In a drill press vise this jaw slides 75 mm along two iron ways, 7 mm thick and 24 mm apart, while a screw pushes it with 3 kN, 8 mm above the ways. The screw's tip is 7.8 mm thick for 12 mm, up to the 12 mm thread, with a 5 mm neck round which it must be caught, 5 mm from its end, to draw the jaw back; work may be gripped as high as 21 mm. The front takes a hardened plate, 75 × 20 × 4 mm, on two M4 screws 48 mm apart and 11 mm up; a flat keeper under the ways hangs on two M5 screws, 13 mm apart and 7 mm behind the front; at full opening the gap between the ways ends 19 mm behind the front, in corners of 5.5 mm radius, and the screw's boss begins at 25 mm. Chips and oil are usual, and 5,000 are needed a year.

Work held at the top edge tips the jaw back with 3,000 N × (21 − 8) mm = 39 N m. The jaw therefore stands on the ways over a length of 21 mm: its front wall is 10 mm thick, and behind it a shoe 32 mm wide rests 4 mm on each way. The keeper holds the front down.

A tongue 23.9 mm wide steers it, with 0.05 mm of play each side. It reaches 7.1 mm down past ways of 7 mm, so the keeper can be screwed tight against it and still slide. Nobody has to fit shims.

The screw's tip enters an 8 mm blind hole from behind and pushes on the 10 mm of iron in front of it. An M4 grub screw from below reaches into the neck and draws the jaw back. The keeper then covers its hole.

The shape is cast in sand. Only the seats of plate and keeper, the sliding faces, the tongue's rear end and the holes are machined.

CAD program (build123d, mm):

```python
"""Vise jaw. Its origin is the foot of the face that takes the plate, level with the ways."""

from math import radians, tan
from build123d import *

X = Vector(1, 0, 0)
Z = Vector(0, 0, 1)
CUT = Mode.SUBTRACT
SIDES = (-1, 1)
PLAY = 0.05  # running fits, off the shaft
TAPS = {3: (0.5, 2.5), 4: (0.7, 3.3), 5: (0.8, 4.2), 6: (1, 5), 8: (1.25, 6.8), 10: (1.5, 8.5), 12: (1.75, 10.2)}  # pitch, tap drill
DRAFT, FILLET, BLEND, STOCK = 1.5, 3, 2.2, 2  # sand castings: degrees, inside corners, roots of bosses, and what is left on a face to machine
LEAN = tan(radians(DRAFT))
VISE_HALF = 65
WAY_H = 27
WAY_T = 7
WAY_GAP = 24
WAY_GAP_R = 5.5
JAW_HALF = 37.5
JAW_H = 48
JAW_T = 10
JAW_FOOT = 19
JAW_SCREW_Y = 24
JAW_SCREW_H = 38
JAW_THREAD = 7.1
VISE_AXIS_H = 35
VISE_TIP_D, VISE_TIP_X, VISE_GROOVE, JAW_BOSS_X, JAW_SHOE_HALF = 8, 10, 5, JAW_FOOT + STOCK, 16.5
KEEPER_PLAY = 0.1
KEEPER_THREAD = 7.5
KEEPER_SCREWS = [(7, -6.5), (7, 6.5)]


def level(z):
    """Plan view at a height: (x, y), facing up."""
    return Plane.XY.offset(z)


def front(x):
    """Front view: (y, z), facing +x."""
    return Plane.YZ.offset(x)


def outline(plane, *corners):
    """A polygon; a corner's third number rounds it."""
    with BuildSketch(plane) as sketch:
        with BuildLine():
            Polyline(*[c[:2] for c in corners], close=True)
        make_face()
        for u, v, radius in (c for c in corners if len(c) == 3 and c[2]):
            fillet(sketch.vertices().sort_by_distance((u, v, 0))[0], radius)
    return sketch.sketch


def both_sides(*corners):
    """Corners on one side of the first axis, and their mirror images."""
    return [*corners, *[(c[0], -c[1], *c[2:]) for c in reversed(corners)]]


def both_flanks(*corners):
    """Corners on one side of the second axis, and their mirror images."""
    return [*corners, *[(-c[0], *c[1:]) for c in reversed(corners)]]


def panel(plane, u0, u1, v0, v1, radius=0):
    return outline(plane, (u0, v0, radius), (u1, v0, radius), (u1, v1, radius), (u0, v1, radius))


def disc(at, way, d):
    with BuildSketch(Plane(at, z_dir=way)) as sketch:
        Circle(d / 2)
    return sketch.sketch


def block(x0, x1, y0, y1, z0, z1, mode=Mode.ADD):
    extrude(panel(level(z0), x0, x1, y0, y1), z1 - z0, mode=mode)


def bore(at, way, d, depth):
    bores([at], way, d, depth)


def bores(places, way, d, depth):
    extrude([disc(at, way, d).face() for at in places], depth, mode=CUT)


def drill_depth(d, thread_depth):
    """To the tap drill's point, under a blind thread."""
    pitch, core = TAPS[d]
    return thread_depth + 1.6 * pitch + core / 2 * tan(radians(20))


def tapped(at, way, d, depth):
    """A blind thread, with the tap drill's end under it."""
    pitch, core = TAPS[d]
    turned((0, 0), (d / 2, 0), (d / 2, depth), (core / 2, depth), (core / 2, depth + 1.6 * pitch), (0, drill_depth(d, depth)), at=at, way=way, mode=CUT)


def turned(*profile, at=(0, 0, 0), way=Z, mode=Mode.ADD):
    """Revolves (radius, height) corners about an axis."""
    frame = Plane(at, z_dir=way)
    revolve(outline(Plane(at, x_dir=frame.x_dir, z_dir=-frame.y_dir), *profile), Axis(at, way), mode=mode)


def edges_at(part, axis, value):
    """The edges that lie in a plane across an axis."""
    return [e for e in part.edges() if all(abs((e @ t).dot(axis) - value) < 0.001 for t in (0, 0.4, 1))]


def blend(part, radius, parting=0):
    """Rounds the corner in which the last feature meets the rest, but not in a face at y = parting."""
    fillet([e for e in part.edges(Select.NEW) if any(abs((e @ t).Y - parting) > 0.01 for t in (0, 0.4, 1))], radius)


JAW_AXIS_H, JAW_SOLE_H = VISE_AXIS_H - WAY_H, -WAY_T - KEEPER_PLAY


def jaw_tongue():
    """Runs between the ways, and stops against the end of their gap."""
    return both_sides((0, PLAY - WAY_GAP / 2), (JAW_FOOT, PLAY - WAY_GAP / 2, WAY_GAP_R + 0.5))


def jaw_casting():
    """Parted at the face that takes the plate."""
    top, half, waist, sole = JAW_H - WAY_H + 0.1, JAW_HALF + 0.1, JAW_SHOE_HALF + 3.5, JAW_SOLE_H - STOCK - 0.7
    with BuildPart() as jaw:
        extrude(outline(front(-STOCK), *both_flanks((waist, sole - 6, 3), (waist, -STOCK, FILLET), (half, -STOCK, 2), (half, top, 2))), JAW_T + STOCK, taper=DRAFT)
        fillet(edges_at(jaw, X, JAW_T), 1)
        # The boss takes the screw's tip, and spreads to a shoe on each way so that the jaw does not tip.
        extrude(outline(front(0), *both_flanks((JAW_SHOE_HALF, sole - 2, 2), (JAW_SHOE_HALF, 3, 3), (7, JAW_AXIS_H + 9.5, 9))), JAW_BOSS_X, taper=DRAFT)
        blend(jaw, BLEND)
        split(bisect_by=Plane((-STOCK, 0, sole), z_dir=(-LEAN, 0, 1)))
    return jaw.part


with BuildPart() as jaw:
    block(0, JAW_BOSS_X, -VISE_HALF, VISE_HALF, 0, JAW_H)
    extrude(outline(level(0), *jaw_tongue()), JAW_SOLE_H)
    add(jaw_casting(), mode=Mode.INTERSECT)
    bore((VISE_TIP_X, 0, JAW_AXIS_H), X, VISE_TIP_D, JAW_BOSS_X)
    # The grub screw that holds the screw's tip goes in from below, and the keeper shuts it in
    bore((VISE_TIP_X + VISE_GROOVE, 0, JAW_SOLE_H), Z, 4, JAW_AXIS_H - JAW_SOLE_H)
    for x, y in KEEPER_SCREWS:
        tapped((x, y, JAW_SOLE_H), Z, 5, KEEPER_THREAD)
    for s in SIDES:
        tapped((0, s * JAW_SCREW_Y, JAW_SCREW_H - WAY_H), X, 4, JAW_THREAD)

result = jaw.part
```
